Last gear of a servo: it carries the horn, turns the position sensor and ends the travel. 200,000 a year. Datum: its axis, z = 0 at its underside, +x away from the driving pinion.

- Pinion: 8 teeth, module 0.35, 3.8 over the tips, 6.0 away, z = -0.4 to 3.7. Ratio 3.125, output 0.147 N m stalled.
- Bearing in the case: 5.08 bore, z = 3.85 to 6.2.
- Stop track round it: radius 3.15 to 5.0, z = 3.85 to 5.0, 247.6° long, centred on +x. Stop at ±95°.
- Sensor shaft from below: 1.2 mm, end z = 3.4, top 1.6 flatted to 0.95 on +x. No play allowed.
- A gear below takes thrust at z = -0.05, within 3.6 mm diameter.
- Horn: underside z = 6.6, 20-tooth socket, 4.8 over 4.3, 2.7 deep, pointing 155° from +x at neutral. Its 2 x 5 screw seats at z = 10.1.

Horn and sensor must turn as one, so a single moulding carries the teeth, the horn's spline and the sensor's socket. The 25 teeth carry 0.147 / 0.00438 = 34 N at stall. On a 3.6 mm face that is about 71 MPa, which calls for PA6-GF30.

The journal is 5.0 mm. Teeth, journal and spline lie in one mould half, so they run true to each other. The wheel is cored from below to a 1.4 mm web, which avoids a thick lump that would sink, and leaves a 3.4 mm hub for thrust.

The stop lug spans 57.6° on the +x side, where the teeth never mesh. It meets the track on about 1.45 mm², some 25 MPa at stall. The gate is opposite, so the weld line falls at the lug and not in working teeth.

In the sensor's bore, two small ribs are crushed 0.09 mm by the flat and take up all play. A 1.7 mm pilot from above takes the screw, with 1.1 mm of floor left over the sensor shaft.

CAD program (CadQuery, mm):

```python
"""Output gear."""

import math
import cadquery as cq

ROOF_T = 0.6
TOWER_Z = 26.2
RING_Z = 26.8
MODULE, PINION, WHEEL, CENTRES, WAY = 0.35, 8, 25, 6.0, 0
SHIFT, PINION_D, WHEEL_D, BACKLASH = 0.6, 3.8, 9.65, 0.04
PRESSURE_ANGLE, TIP_CLEAR = 20, 0.06
ROOT_ROUND = 0.25  # the root arc's least depth, in modules
HORN_ANGLE = 155
FIT = 0.04
LEAD_IN = 0.3
INSIDE_R = 0.3
PILOT_SPARE = 0.6
PRESS = 0.01  # on the diameter, steel in nylon: light, since what is pressed is also shut in, and keyed by a flat if it turns
SECOND_Z = (16.9, 17.9, 20.55)
END_PLAY = 0.05
OUTPUT_Z, OUTPUT_FACE = SECOND_Z[2] + END_PLAY, 3.6
THRUST_H = 0.1
JOURNAL_D = 5.0
HUB_D, CORING_D, WEB = 3.4, 5.4, 1.3  # the output wheel is cored from below, round the hub
DIMPLE_D, DIMPLE_H = 1.4, 0.25
OUTPUT_GATE = -3.2
LUG_IN, LUG_CLEAR, LUG_ARC = 3.3, 0.2, 4 * 360 / WHEEL
KEY_RIB_R, KEY_RIB_PITCH, KEY_CRUSH, KEY_RELIEF = 0.12, 0.7, 0.09, 0.07
SPLINE_TEETH = 20
SPLINE_D = 4.8
SPLINE_ROOT = 4.3
SPLINE_L = 2.7
HORN_Z = 27.2
HORN_H = 4.0
RECESS_H = 0.5
HORN_SCREW_L = 5
HORN_PILOT = 1.7
HORN_SEAT = HORN_Z + HORN_H - RECESS_H
POT_SHAFT_D = 1.2
POT_TOP = 24.0
POT_FLAT, POT_FLAT_L = 0.95, 1.6  # the flat lies deep in the output gear; the shaft is round where it is bent most


def polar(radius, degrees):
    return radius * math.cos(math.radians(degrees)), radius * math.sin(math.radians(degrees))


def lead_in(d, z, way):
    """The cone that opens the mouth of a hole at z; way is 1 for a hole that runs up from there."""
    return cq.Solid.makeCone(d / 2 + LEAD_IN * 0.6, d / 2, LEAD_IN, cq.Vector(0, 0, z), cq.Vector(0, 0, way))


def involute(angle):
    return math.tan(angle) - angle


def gear_outline():
    """The wheel's involute teeth, with a gap toward the pinion."""
    alpha, all_teeth = math.radians(PRESSURE_ANGLE), PINION + WHEEL
    working = math.acos(MODULE * all_teeth / 2 * math.cos(alpha) / CENTRES)
    both_shifts = (involute(working) - involute(alpha)) * all_teeth / (2 * math.tan(alpha))
    shift, tip = both_shifts - SHIFT, WHEEL_D / 2
    base, root, pitch = MODULE * WHEEL / 2 * math.cos(alpha), CENTRES - PINION_D / 2 - TIP_CLEAR, 360 / WHEEL
    # The backlash comes off the wheel, which leaves the pinion's teeth their full tips
    thickness = math.pi / 2 + 2 * shift * math.tan(alpha) - BACKLASH / MODULE

    def half_angle(radius):
        return math.degrees(thickness / WHEEL + involute(alpha) - involute(math.acos(min(base / radius, 1))))

    start = max(base, root + ROOT_ROUND * MODULE)
    flank = [(r, half_angle(r)) for r in (start + (tip - start) * f for f in (0, 0.15, 0.4, 0.7, 1))]
    outline = cq.Workplane("XY")
    for k in range(WHEEL):
        middle = WAY + k * pitch + 180 + pitch / 2
        rising, falling = [polar(r, middle - a) for r, a in flank], [polar(r, middle + a) for r, a in flank]
        outline = (
            outline.spline(rising)
            .threePointArc(polar(tip, middle), falling[-1])
            .spline(falling[::-1])
            .threePointArc(polar(root, middle + pitch / 2), polar(start, middle + pitch - half_angle(start)))
        )
    return outline.close()


def sector(inner, outer, arc):
    """Part of a ring, even about +x."""
    return (
        cq.Workplane("XY")
        .moveTo(*polar(inner, -arc / 2))
        .lineTo(*polar(outer, -arc / 2))
        .threePointArc((outer, 0), polar(outer, arc / 2))
        .lineTo(*polar(inner, arc / 2))
        .threePointArc((inner, 0), polar(inner, -arc / 2))
        .close()
    )


def spline_points():
    pitch = 360 / SPLINE_TEETH
    tooth = ((SPLINE_ROOT, -0.4), (SPLINE_D, -0.14), (SPLINE_D, 0.14), (SPLINE_ROOT, 0.4))
    return [polar(d / 2, HORN_ANGLE + (k + f) * pitch) for k in range(SPLINE_TEETH) for d, f in tooth]


def shaft_section(d, flat, less=0.0):
    """A shaft's end with one flat, on +x, or the bore that grips it."""
    return (
        cq.Sketch()
        .circle((d - less) / 2)
        .push([(flat - less / 2, 0)])
        .rect(d, d, mode="s")
        .reset()
    )


def coring(depth):
    """A ring-shaped recess in a wheel's underside."""
    return (
        cq.Workplane("XY")
        .circle(CORING_D / 2)
        .circle(HUB_D / 2)
        .extrude(depth)
        .faces(">Z")
        .edges()
        .fillet(INSIDE_R)
    )


def gate_dimple(x):
    return cq.Solid.makeCone(DIMPLE_D / 2, DIMPLE_D / 2 - DIMPLE_H / 5, DIMPLE_H, cq.Vector(x, 0, 0))


spline_z, top = (HORN_Z + RING_Z) / 2 - OUTPUT_Z, HORN_Z + SPLINE_L - OUTPUT_Z
spline_cone = cq.Solid.makeCone(
    SPLINE_ROOT / 2 - FIT + (top - spline_z) * 0.6, SPLINE_ROOT / 2 - FIT, top - spline_z, cq.Vector(0, 0, spline_z)
)
spline = (
    cq.Workplane("XY", origin=(0, 0, spline_z))
    .polyline(spline_points())
    .close()
    .extrude(top - spline_z)
    .intersect(cq.Workplane(obj=spline_cone))
)

gear = gear_outline().extrude(OUTPUT_FACE)
# The stop lug stands on the side that never comes into mesh
lug = sector(LUG_IN, WHEEL_D / 2, LUG_ARC).extrude(TOWER_Z - ROOF_T - LUG_CLEAR - OUTPUT_Z)
gear = (
    gear.union(lug)
    .union(cq.Workplane("XY").circle(LUG_IN).extrude(OUTPUT_FACE + THRUST_H))
    .union(cq.Workplane("XY").circle(JOURNAL_D / 2).extrude(spline_z))
    .union(spline)
    .cut(coring(OUTPUT_FACE - WEB))
    .cut(cq.Workplane(obj=gate_dimple(OUTPUT_GATE)))
)

# The bore slips over the sensor shaft's round part and its ribs grip the flatted end, on which its floor seats; the horn screw's pilot
grip_z = POT_TOP - POT_FLAT_L + 2 * END_PLAY - OUTPUT_Z
rib_x = POT_FLAT - POT_SHAFT_D / 2 - KEY_CRUSH + KEY_RIB_R
grip = (
    shaft_section(POT_SHAFT_D, POT_FLAT + KEY_RELIEF, PRESS)
    .push([(rib_x, -KEY_RIB_PITCH / 2), (rib_x, KEY_RIB_PITCH / 2)])
    .circle(KEY_RIB_R, mode="s")
    .reset()
)
gear = (
    gear.cut(cq.Workplane("XY").circle((POT_SHAFT_D + PRESS) / 2).extrude(grip_z))
    .cut(cq.Workplane("XY", origin=(0, 0, grip_z)).placeSketch(grip).extrude(POT_TOP - OUTPUT_Z - grip_z))
    .cut(cq.Workplane(obj=lead_in(POT_SHAFT_D + PRESS, 0, 1)))
)
pilot_depth = HORN_Z + SPLINE_L - HORN_SEAT + HORN_SCREW_L + PILOT_SPARE
gear = (
    gear.cut(cq.Workplane("XY", origin=(0, 0, top)).circle(HORN_PILOT / 2).extrude(-pilot_depth))
    .cut(cq.Workplane(obj=lead_in(HORN_PILOT, top, -1)))
)

result = gear
```
